Rear end plate of a noodle-cutting unit that slides out for the sink. Seen from the front, zero lies midway between the slitter axes; x right, z up.

- Bearings 12 x 24 x 6, which locate their shafts endways: slitters at x ±15, z 0; knife at x -11, z -40.
- Two 12 mm guide rods: x ±33, z -58.
- Cross bars end on the inner face, each held by M5 screws from behind: x ±35.5 at z 10 and -11; x 16.1 at z -40.
- Side covers lie at x ±43, each with an M4 screw at z -32.
- An 8 x 3 magnet faces rearward at x 36, z -36.
- Light beams pass between x -22 and 22, below z -57.

Gears turn 16 mm behind the inner face, so all must stay flush. Headroom ends at z 23. The slitters push apart with about 300 N. 100 a year.

The slitters' centre distance decides how they cut, so all three bearing seats are bored in one set-up. I mill the plate from 15 mm aluminium 6061. It is light to carry to the sink, and leaves 1 mm to the gears. It wants a mild detergent.

Each seat is 24 mm across and 6 mm deep, with a shoulder behind that locates the bearing and an 18 mm hole through. Between the slitter seats 6 mm of metal is left. A 0.5 mm lead-in helps the bearings in.

The plate is 86 mm wide, so the covers lie flat on its edges, where M4 holes are tapped. It ends at z 17, 6 mm under the limit. The rods pass through 12.1 mm holes.

The five M5 screws are countersunk and the magnet sits in a pocket, so nothing stands out towards the gears. A notch 44 mm wide and 10 mm high in the lower edge lets the light beams through.

The model, in CadQuery:

```python
"""Rear cassette plate, drawn where it stands in the machine: the brief's zero lies at x 0, z 217. The inner face is at y 266, and y runs to the rear."""

import cadquery as cq

PITCH = {2.5: 0.45, 3: 0.5, 4: 0.7, 5: 0.8, 6: 1, 8: 1.25, 10: 1.5, 12: 1.75, 16: 2}  # ISO metric coarse
CLEAR = {2.5: 2.9, 3: 3.4, 4: 4.5, 5: 5.5, 6: 6.6, 8: 9, 10: 11}  # ISO 273 medium
BEARINGS = {6803: (17, 26, 5, 19.9), 6805: (25, 37, 7, 28.8), 6901: (12, 24, 6, 15.8), 6004: (20, 42, 12, 27)}  # bore, outside, width, inner ring
LEAD_IN = 0.5

HEAD_Z = 237
STAND_Y, STAND_T = (102, 266), 15  # inner faces of the side plates
ROLL_X = 40.5
ROLL_Z = (368.5, 279.5)
SLITTER_X = 15
SLITTER_Z = 217
SCRAPER_Z = (-45.5, -44.5)
SCRAPER_SEAT = (35.5, -5)
COMB_BAR = (8, 36)
KNIFE_AT, KNIFE_R, CASSETTE_X, CASSETTE_Z = (-11, 177), 15, 43, 150
CASSETTE_TOP, CASSETTE_RODS, CASSETTE_ROD = HEAD_Z - 3, [(x, CASSETTE_Z + 9) for x in (-33, 33)], 12  # the cassette slides on two rods
GRID_X = 22
GRID_Z = (140, 160)
ANVIL = (KNIFE_AT[0] + KNIFE_R + 0.1 + 6, KNIFE_AT[1])
ANVIL_SCREWS = [(ANVIL[0] + 6, ANVIL[1])]
COMB_BAR_ENDS = (SCRAPER_Z[1] - 8, SCRAPER_Z[1] - COMB_BAR[1] + 7)
COMB_BAR_SCREWS = [(side * (ROLL_X + SCRAPER_SEAT[1]), ROLL_Z[1] + z) for side in (1, -1) for z in COMB_BAR_ENDS]
GUARD_SCREW_Z = 185
CASSETTE_SENSE = (36, 181)

y0, y1 = STAND_Y[1], STAND_Y[1] + STAND_T
inner = cq.Workplane("XZ", origin=(0, y0, 0))  # local (x, z), facing the dough
outer = cq.Workplane("ZX", origin=(0, y1, 0))  # local (z, x), facing the rear

plate = (
    inner.polyline([
        (-CASSETTE_X, CASSETTE_Z),
        (-GRID_X, CASSETTE_Z),
        (-GRID_X, GRID_Z[1]),
        (GRID_X, GRID_Z[1]),
        (GRID_X, CASSETTE_Z),
        (CASSETTE_X, CASSETTE_Z),
        (CASSETTE_X, CASSETTE_TOP),
        (-CASSETTE_X, CASSETTE_TOP),
    ])
    .close()
    .extrude(-STAND_T)
    .edges("|Y").edges(">>Z[1]").fillet(4.5)
)

# bearing seats, with a lead-in
_, outside, width, _ = BEARINGS[6901]
plate = (
    plate.copyWorkplane(inner)
    .pushPoints([(SLITTER_X, SLITTER_Z), (-SLITTER_X, SLITTER_Z), KNIFE_AT])
    .cboreHole(outside - 6, outside, width)
    .faces("<Y").edges(cq.selectors.RadiusNthSelector(-1)).chamfer(LEAD_IN)
)

# rods
plate = plate.copyWorkplane(inner).pushPoints(CASSETTE_RODS).hole(CASSETTE_ROD + 0.1)

# countersinks for ISO 10642
plate = (
    plate.copyWorkplane(outer)
    .pushPoints([(z, x) for x, z in ANVIL_SCREWS + COMB_BAR_SCREWS])
    .cskHole(CLEAR[5], 2 * 1.12 * 5, 90)
)

# blind tapped holes: the thread, and the core hole three pitches deeper
m, depth = 4, 8.5
for side, plane in ((-1, "ZY"), (1, "YZ")):
    plate = (
        plate.copyWorkplane(cq.Workplane(plane, origin=(side * CASSETTE_X, (y0 + y1) / 2, GUARD_SCREW_Z)))
        .pushPoints([(0, 0)])
        .cboreHole(round(m - PITCH[m], 1), m, depth, depth + 3 * PITCH[m])
    )

plate = plate.copyWorkplane(outer).pushPoints([(CASSETTE_SENSE[1], CASSETTE_SENSE[0])]).hole(8.2, 3)

result = plate
```
